- Gives an M6 thread in a 3 mm aluminium (5052-H32) ear, part of a friction clamp that holds a sensor's tilt.
- The ear has an 8.7 mm hole, countersunk at 90 degrees to 12 mm on its inner face. The part goes in from that side.
- On the outer face a 3 mm cheek slides and is clamped. Nothing may touch it but the ear itself.
- Screw: stainless M6 × 10 with anti-seize paste, from outside, through a 1.6 mm washer and the cheek, tightened to 4.5 N·m, which pulls about 3.75 kN.
- The part must stay in place and not turn while the screw is loosened and tightened.
- Outdoors, wet, beside aluminium.
- 600 a year.

The screw pulls the nut outward, so a head on the inside turns that pull into a tighter seat. Seen along the screw, the 45-degree flank bears on 45 mm² of the ear: 3,750 N gives 83 MPa, against a yield of 193 for the sheet. The same pull wedges the head, and that friction keeps the nut from turning.

The shank is 8.76 mm in an 8.7 mm hole, a heavy press that stretches the hole a little for good and holds the nut until the screw is in. The whole nut is 2.7 mm long and stops 0.3 mm short of the ear's outer face, so the cheek is clamped on the ear alone. A gap of 0.1 mm would be too small: 3 mm sheet can come 0.1 mm thin, and a countersink 0.1 mm too wide lets the nut 0.05 mm deeper. The nut would then bear on the cheek, and the ear would no longer be gripped. With 0.3 mm, 0.15 mm is still left when both happen. The M6 thread runs right through, and the screw can pass beyond it.

Stock self-clinching flush nuts of this size want 3.2 mm of sheet, so this one is turned from 303 bar, tapped and passivated. 303 cuts freely and resists rust. A dry stainless screw can seize in it and turn the nut, hence the paste.

The part in CadQuery (millimetres):

```python
"""Flush nut. Pressed in from inside the ear. The screw draws its countersunk head into the seat, which clamps the ear and keeps the nut from turning; its shank stops short of the cheek.
A stock self-clinching flush nut of this size wants 3.2 mm of sheet, and bears less than the tilt screws' 4.5 N m."""

import cadquery as cq

SHEET_T = 3
FLUSH_NUT_D, FLUSH_NUT_HEAD, FLUSH_NUT_SHY, FLUSH_NUT_TIGHT = 8.7, 12, 0.3, 0.06  # its head is sunk in the ear's inner face; its shank stays shy of the outer face in thin sheet too


def turned(*corners):
    """A body of revolution about z through corners (r, z)."""
    return cq.Workplane("XZ").polyline(corners).close().revolve(360, (0, 0, 0), (0, 1, 0))


def flush_nut_profile():
    """From the shank's end to the rim of the head."""
    r = (FLUSH_NUT_D + FLUSH_NUT_TIGHT) / 2
    top = SHEET_T - FLUSH_NUT_SHY
    return [
        (r - 0.2, top),
        (r, top - 0.2),
        (r, FLUSH_NUT_HEAD / 2 - r),
        (FLUSH_NUT_HEAD / 2 - 0.2, 0.2),
        (FLUSH_NUT_HEAD / 2 - 0.2, 0),
    ]


result = turned((3, 0), (3, SHEET_T - FLUSH_NUT_SHY), *flush_nut_profile())
```
